- A sliding sheet-metal lock holds two magazines down in a microplate stacker. This part carries the slide's front guide screw, outside the housing.
- Datum: housing's outer face x = 0, front magazine's centre y = 0 (rearward positive), housing's top edge z = 0.
- Slide: its inner face runs at x = 12, from z = -20.5 to 14.5, and moves 14 mm along y. A 7.9 mm round nut on this face holds the slide's knob. It travels from y = 14 to y = 0 at z = -1.5, and the knob's thread reaches in to x = 9.4.
- Guide screw: M4 with 6 mm of thread, at y = -10, z = 9.
- Magazine: a boss reaches x = 1, and comes down up to 3.2 mm further out before it is centred. A 7 mm screw head on it stands at y = 0, z = 13.5.
- Support: behind the 1.5 mm housing sheet lies a plastic bar, z = -21.5 to -12.5.
- Load: someone lifts the full machine by a locked magazine, which gives 80 N upward at x = 3.
- Wiped with 70% ethanol. 500 a year.

The block must bring a guide screw 12 mm out from the housing and above its edge, yet stay clear of a magazine coming down. It is milled from 6061-T6, which holds the M4 thread well.

- **Base:** 28 x 13.5 mm, it lies over the plastic bar. Two M3 screws, 16 mm apart, reach through the sheet into the bar. They are countersunk because the slide runs over them. The base's top stays 2 mm below the slide's nut.
- **Post:** 9.5 mm wide, it ends 2 mm short of the magazine's screw head, and 1.5 mm short of the slide's nut.
- **Relief:** above the housing's edge the inner side is cut back by 4.5 mm. A boss that comes down 3.2 mm too far out still has 0.3 mm.
- **Thread:** the remaining 7.5 mm takes all 6 mm of the guide screw's thread.

The 80 N acts about 5.25 mm from the middle of the post: 420 N mm on 9.5 x 7.5 mm, less the 4 mm hole. With the direct pull that makes about 10 MPa, so clearances set the size.

CAD program (FreeCAD, mm):

```python
"""Front lock block right, in the machine's coordinates: the brief's datum lies at x = 80, y = 87, z = 155.5."""

import math

import FreeCAD as App
import Part
from FreeCAD import Vector

HOUSING_X = 80
HOUSING_Z = 155.5
MAGAZINE_YS = (87, 204)
BOSS_X = 81
SEAT_LEAD = 3
LOCK_FRONT = (92, 77, 164.5)
RIGHT, LEFT = Vector(1, 0, 0), Vector(-1, 0, 0)
SIDES = (1, -1)
CLEARANCE = 3.4

x, y, z = LOCK_FRONT

r = 3.5
corner_y, corner_z = y + 4.5, 148
arc_start = Vector(HOUSING_X, corner_y + r, corner_z)
arc_mid = Vector(HOUSING_X, corner_y + r - r * math.sqrt(0.5), corner_z + r - r * math.sqrt(0.5))
arc_end = Vector(HOUSING_X, corner_y, corner_z + r)
lines = Part.makePolygon([
    arc_end,
    Vector(HOUSING_X, corner_y, z + 5.5),
    Vector(HOUSING_X, y - 5, z + 5.5),
    Vector(HOUSING_X, y - 5, 134.5),
    Vector(HOUSING_X, 100, 134.5),
    Vector(HOUSING_X, 100, corner_z),
    arc_start,
])
arc = Part.Arc(arc_start, arc_mid, arc_end).toShape()
profile = Part.Face(Part.Wire(lines.Edges + [arc]))
block = profile.extrude(Vector(x - HOUSING_X, 0, 0))

seat = Part.makeBox(BOSS_X + SEAT_LEAD + 0.5 - HOUSING_X, 10, z + 6 - HOUSING_Z,
                    Vector(HOUSING_X, y - 5, HOUSING_Z))
block = block.cut(seat)  # lets a magazine find its seat

# Countersunk screw M3x20
for k in SIDES:
    head = Vector(x, MAGAZINE_YS[0] + k * 8, 139)
    block = block.cut(Part.makeCylinder(CLEARANCE / 2, 20, head, LEFT))
    block = block.cut(Part.makeCone(0, 3.4, 3.4, head + LEFT * 3.4, RIGHT))

lock_pin = Part.makeCylinder(4 / 2, x - HOUSING_X, Vector(x, y, z), LEFT)
block = block.cut(lock_pin)

result = block
Part.show(result)
```
